- Anchors two gas springs in the elbow box of a robot arm, and holds the box's two sides at their distance.
- From the middle plane outward, the same on both sides: a nylon lug with a 6.2 mm bore up to 24.8 mm; a spring eye with a 6.1 mm bore from 25 to 31 mm; a loose nylon spacer, 13.5 mm long, 8 mm outside and with a 6.2 mm bore; the box side's inner face at 45 mm.
- Each side has a slot there, 6.2 mm wide, that runs along the box. Its floor is 5.6 mm wide and lies at 51.1 mm; the metal behind it is 7.8 mm thick and may be drilled.
- Each spring pushes with up to 340 N, square to the rod and within 10° of the slots' direction.
- The eyes turn a few degrees as the arm moves.
- 2 per year.

The eyes call for a plain 6 mm pin, so I use bright C45 bar and only face, chamfer and tap it.

At 102.2 mm long it reaches from slot floor to slot floor. The ends then set the distance between the sides, and the slots keep the rod from moving up or down. Along the slots, where the springs push, the lug holds it. A 0.3 mm chamfer brings each end down to 5.4 mm, so it lands flat on the 5.6 mm floor.

Both ends have M3 threads, 10 mm deep. A 16 mm screw through the 7.8 mm of profile gets about 8 mm of thread. It pulls the side against the rod. The spacers keep the eyes beside the lug, so no clips are needed.

Strength is ample. The eye's middle stands 3.2 mm outside the lug, so 340 N bends the rod with about 1.1 N m, or 51 MPa in a 6 mm section.

The model, in OpenSCAD:

```openscad
// Anchor rod.

$fn = 96;

CELL = 20;
SLOT_DEEP = 6.1;
BOX_HALF = 65;
BOX_INSIDE = BOX_HALF - CELL;
PIN_D = 6;
PITCH = 0.5;
SIDES = [1, -1];
eps = 0.01;

// A plain hole down -z.
module sink(d, depth) {
    translate([0, 0, -depth])
        cylinder(d = d, h = depth + eps);
}

// A blind thread, drilled three pitches deeper.
module tapped(d, depth) {
    sink(d, depth);
    sink(d - PITCH, depth + 3 * PITCH);
}

// An outline of [radius, z], revolved about z.
module turned_pin(corners) {
    rotate_extrude()
        polygon(concat(
            [[0, corners[0][1]]],
            corners,
            [[0, corners[len(corners) - 1][1]]]
        ));
}

ANCHOR_HALF = BOX_INSIDE + SLOT_DEEP;
TIE_THREAD = 10;
half = ANCHOR_HALF;
r = PIN_D / 2;

difference() {
    turned_pin([[r - 0.3, -half], [r, 0.3 - half], [r, half - 0.3], [r - 0.3, half]]);
    for (s = SIDES)
        rotate([s > 0 ? 0 : 180, 0, 0])
            translate([0, 0, half])
                tapped(3, TIE_THREAD);
}
```
